A pool robot is switched by a slider on top of its panel; this piece hangs from the slider beneath the panel, carries the switching magnet and gives a click at off and at on. Take the slider post's axis at off as x = y = 0 and the panel's underside as z = 0. The post is 6 mm wide in x and 9 mm long in y, ends at z = -1.25, and takes a 2.9 mm thread-forming screw from below. It travels 10 mm in +y. The panel has two notches, 1.1 mm deep with 45° flanks and 6.2 mm wide, centred on x = -9 at y = 7 and y = 17. The magnet, 8 mm across and 5 mm thick, belongs at x = 16, y = 0, just under the panel. Leaving a notch should take about 6 N. Pool water reaches everything; 30,000 are needed a year.

The piece has to be holder and spring at once, so I mould it in ASA, which stands pool water and bends enough for a short arm.

- A pocket 1 mm deep takes the post's foot, so one screw holds the carrier and it can't turn. Its top then runs 0.25 mm under the panel.
- The arm is 5.6 mm wide, 1.6 mm thick and 17 mm long to the pip. The pip stands 1.35 mm high, fills a notch unbent, and is pressed down 1.1 mm between notches.
- That takes 3 x 2200 x 1.91 x 1.1 / 17³ = 2.8 N. On 45° flanks with friction it becomes 5 to 6 N at the slider.
- Strain at the root is 3 x 1.6 x 1.1 / (2 x 17²) = 0.9%, low enough for repeated use.
- The magnet is potted in a cup of 8.25 mm bore, open at the top.

The model, in CadQuery:

```python
"""Magnet carrier. Screwed under the slider. The magnet is potted in its cup, and the pip on its arm clicks into the panel.
The origin lies on the post's axis at the carrier's top, 0.25 below the panel's underside."""

import cadquery as cq

DRAFT = 0.6
ST29 = (2.9, 2.3, 3.2, 6.5)
CLEAR = 2
SLIDER_POST = (12.5, 6, 9)
MAGNET_AT = 16
MAGNET = (8, 5)
CARRIER_T = 2.8
POST_SUNK = 1
DETENT_XS, DETENT_YS, DETENT_T = (-11.8, -6.2), (-10, 8.7), 1.6  # sprung arm on the magnet's carrier
PIP_Y = 7
PIP_H = 1.35


def span(middle, size):
    return middle - size / 2, middle + size / 2


def grown(ends, by):
    return ends[0] - by, ends[1] + by


def pad(xs, ys, depth, r=0):
    """A drafted block or pocket, from the carrier's top down."""
    sketch = cq.Sketch().rect(xs[1] - xs[0], ys[1] - ys[0])
    if r:
        sketch = sketch.vertices().fillet(r)
    return (
        cq.Workplane("XY", origin=(sum(xs) / 2, sum(ys) / 2, 0))
        .placeSketch(sketch)
        .extrude(-depth, taper=DRAFT)
    )


def peg(x, d, depth):
    """A drafted round boss or hole, from the carrier's top down."""
    return cq.Workplane("XY", origin=(x, 0, 0)).circle(d / 2).extrude(-depth, taper=DRAFT)


def pip(y, top, height):
    """The detent's tooth, with flanks of 45 degrees."""
    start, end = grown(DETENT_XS, -0.2)
    points = [(y + side * (0.3 + drop), top - drop) for side, drop in ((-1, height), (-1, 0), (1, 0), (1, height))]
    return cq.Workplane("YZ").workplane(offset=start).polyline(points).close().extrude(end - start)


(magnet_d, magnet_h), (post_w, post_l) = MAGNET, SLIDER_POST[1:]

carrier = (
    pad((DETENT_XS[1] + 1.2, MAGNET_AT), (DETENT_YS[0] - 4.2, 8.5), CARRIER_T, 1.5)
    .union(pad((DETENT_XS[0] - 0.1, 0), (DETENT_YS[0] - 4, DETENT_YS[0]), CARRIER_T))
    .union(pad(DETENT_XS, (DETENT_YS[0] - 1, DETENT_YS[1]), DETENT_T))
    .union(pip(PIP_Y, PIP_H, PIP_H))
    .union(peg(MAGNET_AT, magnet_d + 3.4, magnet_h + 1.5))
    .cut(peg(MAGNET_AT, magnet_d + 0.25, magnet_h + 0.2))
    .cut(cq.Workplane("XY").workplane(offset=-3).circle(ST29[CLEAR] / 2).extrude(4))
    .cut(pad(span(0, post_w + 0.2), span(0, post_l + 0.2), POST_SUNK, 1))  # the post keeps it from turning
)

result = carrier
```
